A pallet platform climbs between two columns. If power or air fails, a spring bolt on each side must find a hold on its column.

- Needed: 40 a year, one per column.
- Bolt: 24.7 mm diameter, with a 2 mm chamfer at its tip. Measured from the column's face, the tip stands at 32 mm when withdrawn and 22 mm when shot.
- The bolt's axis travels from 80 to 2,080 mm above the floor. It must find a hold anywhere on that way, after a drop of 100 mm at most.
- Load: 6 kN downward on each bolt.
- A steel channel track, 65 mm wide and 30 mm deep, stands on the column. Its near flange is 32.5 mm from the bolt's axis. On the other side 70 mm are free.
- Dry indoor hall.

The bolt needs a row of ledges over 2,000 mm of travel. A flat strip of 8 mm S355, cut by laser with all its slots, gives them in one operation. It is 65 mm wide, so one edge meets the track's flange and can be welded there.

With its front 30 mm off the column, the shot bolt passes through the full 8 mm. Behind the tip's chamfer 6 mm bear: 6,000 / (6 x 24.7) = 40 MPa.

There are 26 slots at 80 mm pitch, so the drop stays within 80 mm if the bolt enters the first slot it meets. Each slot is 27 mm wide, which leaves the bolt side clearance. It is 60 mm long, giving a falling bolt about 35 mm in which to spring in. That leaves 20 mm of steel between slots. The strip runs from 20 to 2,140 mm, past both end slots.

The 40 MPa are for the platform's weight at rest. A free fall of 80 mm brings 6 kN x 80 mm = 480 J to each bolt. The slot's seat yields at 355 x 6 x 24.7 = 53 kN, and to stay below that the platform would need some 24 mm of spring, which bolt and strip don't have. So the strip alone holds a standing platform, but does not safely catch a free fall. The designer of the bolt's mounting is therefore asked for a shock absorber with 20 mm of stroke at each bolt. It has to take 6 kN x (80 + 20) mm = 600 J at a nearly steady force, since a plain spring of that stroke would peak at 60 kN. The stop then takes 6 x (80 + 20) / 20 = 30 kN, or about 200 MPa on the seat, and the drop just keeps to 100 mm. The slots suit this as they are: the bolt stays on its seat while the platform sinks the last 20 mm. Until both mountings have their absorbers, the strip must not be counted on to stop a falling platform.

The part in CadQuery (millimetres):

```python
"""Pallet catch rail. Stitch welded by one edge to the flange of the pallet's track, once that is on its column.

Drawn lying flat: Y is the height above the floor, and the bolt's axis runs at x = 0.
"""

import math
import cadquery as cq

TRACK = (65, 30, 6)  # channel for 52.5 combined rollers
TRAVEL = {"table": (-520, 1680), "head": (-2200, 0), "pallet": (0, 2000)}
CATCH_PITCH = 80  # with the 20 stroke of the shock absorber that the bolt's mounting still needs, a drop of 100
CATCH_Z = {"table": 975, "head": 3135, "pallet": 80}
CATCH_SLOT = (27, 60)
CATCH_STRIP_T = 8


def catch_slots(*lifts):
    """The heights of the slots over the whole travel of these lifts, and the ends of their rail."""
    low, high = min(CATCH_Z[lift] + TRAVEL[lift][0] for lift in lifts), max(CATCH_Z[lift] + TRAVEL[lift][1] for lift in lifts)
    heights = [high - k * CATCH_PITCH for k in range(math.ceil((high - low) / CATCH_PITCH) + 1)]
    return heights, (heights[-1] - CATCH_SLOT[1], high + CATCH_SLOT[1])


heights, ends = catch_slots("pallet")

result = (
    cq.Workplane("XY")
    .moveTo(0, sum(ends) / 2)
    .rect(TRACK[0], ends[1] - ends[0])
    .extrude(CATCH_STRIP_T)
    .edges("|Z")
    .fillet(3)
    .pushPoints([(0, z) for z in heights])
    .slot2D(CATCH_SLOT[1], CATCH_SLOT[0], 90)
    .cutBlind(CATCH_STRIP_T)
)
```
